A robot's hollow lower arm has two windows through which its cables are pulled, and each needs a lid that also lets a conduit in. The window is 75 × 47 mm at its mouth, with 16 mm corners; four M5 threads lie round it on 84 × 58. The conduit ends in a nylon elbow with an M40x1.5 thread, 11 mm long, held by a nut 5 mm thick and 46 mm across flats. The swinging conduit tugs at it lightly, and a cable clip may share a screw with the lid. It works among spatter, and every bit of weight there loads the shoulder. We need 1,600 a year.

The load is only a tug from the conduit, so 2 mm sheet is enough. Aluminium 5052 keeps it light and doesn't rust where spatter breaks the paint. It is laser-cut flat, deburred and painted.

The outline is 98 × 72 mm: the screw pattern plus 7 mm all round, with 7 mm corners about the four 5.5 mm holes. The elbow passes through a 40.5 mm hole, and the sheet takes only 2 of its 11 mm of thread, so the 5 mm nut has full grip.

That hole stands 10 mm off centre along the lid. The nut hangs into the window, which is little wider than its flats. Elbow and nut are therefore tightened on the lid first, with two flats along the long sides, and the set then drops in with about half a millimetre to spare. One shape serves both windows, turned half round for the second.

The model, in OpenSCAD:

```openscad
// Arm cover.

$fn = 96;

CLEAR_5 = 5.5;  // clearance hole for M5

ARM_COVER_BOLTS = [84, 58];

THIN_T = 2;
ENTRY_D = 40;   // the conduit's elbows have an M40 x 1.5 thread,
ENTRY_X = 10;   // and stand off centre to leave the cover's screws free

eps = 0.01;

module grid_of(long, wide) {
    for (p = [[1, 1], [-1, 1], [-1, -1], [1, -1]])
        translate([p[0] * long / 2, p[1] * wide / 2, 0])
            children();
}

module oblong(long, wide, r) {
    offset(r)
        square([long - 2 * r, wide - 2 * r], center = true);
}

module arm_cover_outline() {
    difference() {
        oblong(ARM_COVER_BOLTS[0] + 14, ARM_COVER_BOLTS[1] + 14, 7);
        translate([ENTRY_X, 0])
            circle(d = ENTRY_D + 0.5);
        grid_of(ARM_COVER_BOLTS[0], ARM_COVER_BOLTS[1])
            circle(d = CLEAR_5);
    }
}

linear_extrude(THIN_T)
    arm_cover_outline();
```
